- Joins a 5.5 kg touch screen to its support link: it swivels in the link and carries the tilt joint.
- Datum: the shoulder that rests on the link's thrust washer, z = 0; washer 30 x 43 mm.
- Below: plain bushes for a 30 mm pivot in a bore 23 mm deep. A screw with a 5.5 mm dog, centred at z −12, reaches in to 12.2 mm from the axis. It must keep the pivot from lifting and limit its turn to under 360°, to spare the cables.
- Available stop: a standard key 4 x 4 x 16 mm.
- Above: tilt axis at z 112. The bracket's cheeks stand 42 mm apart, with a 1 mm friction washer of 22 mm diameter inside each; M8 screws enter from both sides. The head must also stop the tilt: at 40.6° back against the cheeks' lower rear corners, which swing 26.9 mm from the axis, and at 17.9° forward against the tail of the bracket's plate, 39 mm in front of the axis and reaching 46 mm below it.
- Video cable and two wires pass through with their plugs off.
- Worst load: a 100 N push at z 393.
- Made 60 times a year.

Nearly everything here is round about one axis, so it is turned from 6061-T6 bar and then milled for keyway and flats.

The pivot is 29.94 mm in diameter and 22 mm long. A groove 6.2 mm wide and 24 mm in diameter takes the screw's dog and keeps the head from lifting off. One upright keyway crosses the groove. Its floor is 10.8 mm from the axis, so the 4 mm key lies just below the pivot's surface and blocks the groove. The dog meets it from either side.

Above the shoulder the body is 46 mm thick. Two flats, 40 mm apart, leave room for the washers between the cheeks, and an M8 thread crosses them at z 112. The flats end 26 mm below that axis, so that their feet catch the cheeks' corners; the round body below them catches the plate's tail.

An 18 mm bore passes the cables. The groove is then the thin place, with about 870 mm³ at the keyway: 100 N x 405 mm / 870 = 47 MPa.

The part in OpenSCAD (millimetres):

```openscad
// Swivel head, upright. Heights are from the floor: the shoulder, which is the datum z = 0, lies here at z = HEAD_FOOT = 1218.

$fn = 96;
eps = 0.01;

LIGHT_PRESS = 0.01;
POST_TOP = 1112;
LINK_HEIGHT = 52;
PIVOT_D = 30;
PIVOT_LENGTH = 22;
PIVOT_BORE = 18;
GROOVE_D = 24;
GROOVE_WIDTH = 6.2;
// DIN 6885 A key, sunk across a pivot's groove as its stop
KEY_SIDE = 4;
KEY_LENGTH = 16;
KEY_FLOOR = 10.8;
TILT_Z = 1330;

HEAD_FOOT = POST_TOP + 2 * LINK_HEIGHT + 2;
low = HEAD_FOOT - PIVOT_LENGTH;
top = TILT_Z + 16;


// Revolves a closed profile of (diameter, z) points about the z axis.
module turned(profile) {
    rotate_extrude()
        polygon([for (p = profile) [p[0] / 2, p[1]]]);
}

// The swing ends at one key both ways, so there is one keyway, facing +x.
module keyway(z) {
    hull()
        for (side = [1, -1])
            translate([KEY_FLOOR, 0, z + side * (KEY_LENGTH - KEY_SIDE) / 2])
                rotate([0, 90, 0])
                    cylinder(d = KEY_SIDE - 2 * LIGHT_PRESS, h = PIVOT_D / 2 - KEY_FLOOR);
}

// A swivel's stop screw runs in this groove from key to key, and keeps the joint from lifting.
module pivot_groove(z) {
    groove_low = z - GROOVE_WIDTH / 2;
    groove_high = z + GROOVE_WIDTH / 2;
    turned([[GROOVE_D, groove_low], [PIVOT_D, groove_low], [PIVOT_D, groove_high], [GROOVE_D, groove_high]]);
    keyway(z);
}

module head() {
    difference() {
        turned([
            [PIVOT_BORE, low],
            [PIVOT_D - 2, low],
            [PIVOT_D - 0.06, low + 1],
            [PIVOT_D - 0.06, HEAD_FOOT],
            [46, HEAD_FOOT],
            [46, top - 2],
            [42, top],
            [PIVOT_BORE, top]
        ]);

        // flats on both sides of the tilt axis
        for (x = [-30, 20])
            translate([x, -30, TILT_Z - 26])
                cube([10, 60, top - TILT_Z + 26 + eps]);

        // tilt bolt
        translate([-30, 0, TILT_Z])
            rotate([0, 90, 0])
                cylinder(d = 8, h = 60);

        pivot_groove(HEAD_FOOT - 12);
    }
}

head();
```
